- Lifts one corner of a toy quadcopter of up to 60 g: 15 g of thrust in hover and at least 22 g at full throttle, blowing down. Turns anticlockwise seen from above.
- Datum: the shaft's axis, with z = 0 at a level 0.5 mm above the motor's collar, which is 10 mm across.
- Shaft: plain steel, 1.0 mm, ending at z = 3.3. The motor gives 0.9 mN m continuously and 1.1 mN m at peak, at 18,600 to 25,500 rpm.
- The nearest other shafts are 70 mm away with equal propellers. A dome of 14.2 mm radius, centred 49.5 mm away, rises to z = 3.3.
- It hits walls and furniture. Owners change it by hand, and it must always sit at the same height.
- Two on each craft, 200,000 a year.

Hover power falls as the disc grows, and 70 mm between shafts sets the bound. A diameter of 56 mm leaves 14 mm between neighbours and about 7 mm, seen from above, to the dome.

It is moulded in polypropylene, which gives when a blade strikes a wall. The two blades are widest, 7.8 mm, at 10 mm radius. Their angle falls from 21 degrees at 6 mm to 9 at the tip, because the outer parts move faster through the same inflow. Camber is 6%. The outer blade is about 0.8 mm thick, as thin as the mould fills, and runs out to 0.3 mm edges.

The hub is 4.3 mm across with a domed top. Its bore has three flats, 0.46 mm from the axis, that press on the 0.5 mm radius of the shaft: a grip that needs no screw and still pulls off by hand. The bore is 3.3 mm deep, so its floor lands on the shaft's end and sets the 0.5 mm gap. A small cone at the mouth finds the shaft.

The model, in FreeCAD:

```python
"""Propeller CCW."""

import FreeCAD as App
import Part
from FreeCAD import Vector
from math import cos, radians, sin

SIDES = (1, -1)
WALL = 1
PLAY = 0.2  # between the motor's face and the roof of its collar
COLLAR_H = 8.3
SHAFT_OUT = 5
MOTOR_FACE = COLLAR_H - WALL - PLAY
PROP_D = 56
HUB_D, HUB_H, HUB_GAP = 4.3, 6.5, 0.5
HUB_BORE, HUB_FLATS = 1.04, 0.92  # a ground pin forms it within 0.02; three flats grip the shaft, and its floor stops on the shaft's end
HUB_BORE_L = MOTOR_FACE + SHAFT_OUT - COLLAR_H - HUB_GAP
BLADE = (  # radius, chord, angle, thickness, height of the chord's middle over the hub's foot
    (1, 3.6, 24, 1.1, 2.9),
    (3.5, 5.6, 23, 1, 2.5),
    (6, 7, 21, 0.9, 2.2),
    (10, 7.8, 18, 0.85, 2.1),
    (15, 7.6, 15, 0.8, 2.2),
    (20, 6.7, 12.5, 0.8, 2.4),
    (24, 5.3, 11, 0.8, 2.6),
    (26.8, 3.5, 10, 0.8, 2.7),
    (PROP_D / 2, 1.5, 9, 0.75, 2.8),
)
BLADE_CAMBER = 0.06
BLADE_LAND = 0.3  # at the edges; between them a blade is as thin as the mould fills


def blade_point(station, share, hand, skin=0):
    """A point of a blade's section: share runs from -1 at the trailing to 1 at the leading edge; skin is 1 on the back, -1 on the face."""
    radius, chord, angle, thick, height = station
    along, fullness = share * chord / 2, 1 - share ** (8 if share > 0 else 4)  # a round nose and a tapered tail
    rise = BLADE_CAMBER * chord * (1 - share**2) + skin * (BLADE_LAND + (thick - BLADE_LAND) * fullness) / 2
    return Vector(radius, hand * along * cos(radians(angle)), height + along * sin(radians(angle)) + rise)


def spline(points):
    curve = Part.BSplineCurve()
    curve.interpolate(points)
    return curve.toShape()


def blade_section(station, hand):
    back, face = ([blade_point(station, sin(radians(angle)), hand, skin) for angle in range(-90, 91, 18)] for skin in SIDES)
    return Part.Wire([
        spline(back),
        Part.LineSegment(back[-1], face[-1]).toShape(),
        spline(face[::-1]),
        Part.LineSegment(face[0], back[0]).toShape(),
    ])


hand = 1

blade = Part.makeLoft([blade_section(station, hand) for station in BLADE], True, False, False, 8)

hub_r = HUB_D / 2
dome_z = HUB_H - hub_r
top, shoulder = Vector(0, 0, HUB_H), Vector(hub_r, 0, dome_z)
dome_middle = Vector(hub_r * sin(radians(45)), 0, dome_z + hub_r * cos(radians(45)))
outline = Part.Wire([
    Part.LineSegment(top, Vector(0, 0, 0)).toShape(),
    Part.LineSegment(Vector(0, 0, 0), Vector(hub_r + 0.04, 0, 0)).toShape(),
    Part.LineSegment(Vector(hub_r + 0.04, 0, 0), shoulder).toShape(),
    Part.Arc(shoulder, dome_middle, top).toShape(),
])
hub = Part.Face(outline).revolve(Vector(0, 0, 0), Vector(0, 0, 1), 360)
prop = hub.multiFuse([blade, blade.rotated(Vector(0, 0, 0), Vector(0, 0, 1), 180)]).removeSplitter()

corner_r = HUB_FLATS / 2 / cos(radians(60))
corners = [Vector(corner_r * cos(radians(angle)), corner_r * sin(radians(angle)), 0) for angle in (0, 120, 240)]
flats = Part.Face(Part.makePolygon(corners + corners[:1])).extrude(Vector(0, 0, HUB_BORE_L))
bore = Part.makeCylinder(HUB_BORE / 2, HUB_BORE_L).common(flats)
prop = prop.cut(bore)
prop = prop.cut(Part.makeCone(HUB_BORE / 2 + 0.3, HUB_FLATS / 2 - 0.05, 0.4))

result = prop.removeSplitter()
Part.show(result)
```
